An underwater vehicle's hull flares out toward its nose. This part backs the skin of the flare on starboard. Measure x along the wall from the shoulder line, heights from the skid's soles, and depth from the skin's outer face.

- The skin takes up the first 6 mm of depth.
- At height 2122 the skin turns inward, rising at 25° to the level, with a 26 mm outside radius.
- Aft, at the shoulder, it is welded to a side plate that turns away by 20° and ends 2 mm short of the line.
- Forward, at x = 936.5, it is welded to an 8 mm side plate that turns back by 20°.
- A 12 mm bulkhead is welded to its inner face at x = 853, up to height 2083.
- The hull's underside rises from 1770 aft to 1900 forward, with a 70 mm round.
- M8 skin screws: (70, 1890), (70, 2055), (870, 1985), (870, 2055); on the slope, 62 mm from the corner, at x = 90, 470 and 840.
- Seawater, handling knocks; keep it light.
- Two a year.

The plate has to follow the skin round its top edge and give every screw a thread, so one sheet bent once does both jobs. I use 8 mm 5052-H32: it welds, resists seawater, takes a bend of 12 mm inside radius and holds a full M8 thread without nuts. It is laser-cut, flanged on the brake and then tapped.

The outer face lies 6 mm in, so the bend's outside radius is 26 - 6 = 20 mm. The flange runs 100 mm from the skin's corner line, which leaves 38 mm beyond the screws.

The lower edge climbs from 1835 to 1955 and so stays 55 to 65 mm above the underside. Seen from above, the flange's front edge is mitred at 10°, half the turn, to follow the next plate's flange evenly. The wall's front edge is cut square: its inner corner meets that of the next plate, and the groove between them opens to 2.8 mm at the outer face for the weld. The aft edge is square, and its outer corner just meets the side plate.

A window with 30 mm corners, 590 mm long and 140 to 70 mm high, saves about 1.3 kg between the screws.

CAD program (CadQuery, mm):

```python
"""Wing frame starboard. X runs forward along the wall from the shoulder line, Y up from the skid's soles, Z outward from the skin's outer face."""

import math
import cadquery as cq


def sin(angle):
    return math.sin(math.radians(angle))


def cos(angle):
    return math.cos(math.radians(angle))


def tan(angle):
    return math.tan(math.radians(angle))


HALF, TOP = 925, 2170
X_SHOULDER = 620
X_BOW = 1500
FLARE = 20
DIHEDRAL = 22
FACET = 25
NOSE_HALF = HALF + (X_BOW - X_SHOULDER) * tan(FLARE)
KEEL = 1530
KEEL_HALF = 330
SKIN, GAP = 6, 2
STRAKE_R, STRAKE_DROP = 26, 48
SIDE_T = 8
WINDOW_R = 30
DECK = 1820


def vee_z(y, above=0):
    """Height of the nose's underside."""
    return KEEL + (abs(y) - KEEL_HALF) * tan(DIHEDRAL) + above / cos(DIHEDRAL)


WING_L = (X_BOW - X_SHOULDER) / cos(FLARE)
Z_TIP = vee_z(NOSE_HALF)
SKIN_SCREWS = {
    "Wing skin": [(70, 2055), (70, 1890), (870, 2055), (870, 1985)],
    "Wing strake": [(x, 62) for x in (90, 470, 840)],
}


def sheet(face, thickness):
    """Sheet with square-cut edges behind the face."""
    return cq.Solid.makeSolid(face.thicken(-thickness).Shells()[0])


aft, mitre = -(GAP + SKIN * sin(FLARE)) / cos(FLARE), (SKIN + SIDE_T) * tan(FLARE / 2)
fore = WING_L - mitre
corner = TOP - STRAKE_DROP

# centre of the bend between the wall and the facet
half = (90 + FACET) / 2
bend_y, bend_z = corner - STRAKE_R / tan(half), -STRAKE_R
bend_r = STRAKE_R - SKIN

# flat wall with its window
low_aft, low_tip = DECK + 15, Z_TIP + 55
low_fore = low_aft + (low_tip - low_aft) * (fore - aft) / (WING_L - aft)
wall = (
    cq.Workplane("XY", origin=(0, 0, -SKIN))
    .polyline([(aft, low_aft), (fore, low_fore), (fore, bend_y), (aft, bend_y)])
    .close()
    .extrude(-SIDE_T)
)
window = (
    cq.Workplane("XY")
    .polyline([(130, 1905), (720, 1975), (720, 2045), (130, 2045)])
    .close()
    .extrude(-40)
    .edges("|Z")
    .fillet(WINDOW_R)
)

# block under the strake, cut off at the mitre; its outer faces carry the bent edge
end_y = corner + 100 * sin(FACET) - SKIN * cos(FACET)
end_z = -100 * cos(FACET) - SKIN * sin(FACET)
room = (
    cq.Workplane("XZ")
    .polyline([
        (aft - 100, 0),
        (fore + SKIN * tan(FLARE / 2), 0),
        (fore - (200 - SKIN) * tan(FLARE / 2), -200),
        (aft - 100, -200),
    ])
    .close()
    .extrude(-3000)
)
block = (
    cq.Workplane("YZ", origin=(aft, 0, 0))
    .moveTo(bend_y, -SKIN)
    .threePointArc(
        (bend_y + bend_r * cos(half), bend_z + bend_r * sin(half)),
        (bend_y + bend_r * cos(FACET), bend_z + bend_r * sin(FACET)),
    )
    .lineTo(end_y, end_z)
    .lineTo(bend_y, end_z)
    .close()
    .extrude(1000)
    .intersect(room)
)
bend = sheet(block.faces("%CYLINDER").val(), SIDE_T)
facet = sheet(block.faces(">Y").val(), SIDE_T)

# tapped holes for the skin's and the strake's screws
skin_threads = cq.Workplane("XY").pushPoints(SKIN_SCREWS["Wing skin"]).circle(8 / 2).extrude(-24)
strake_threads = (
    cq.Workplane(cq.Plane(origin=(0, corner, 0), xDir=(1, 0, 0), normal=(0, cos(FACET), sin(FACET))))
    .pushPoints(SKIN_SCREWS["Wing strake"])
    .circle(8 / 2)
    .extrude(-24)
)

result = (
    wall.cut(window)
    .union(cq.Workplane(obj=bend), tol=1e-3)
    .union(cq.Workplane(obj=facet), tol=1e-3)
    .cut(skin_threads)
    .cut(strake_threads)
)
```
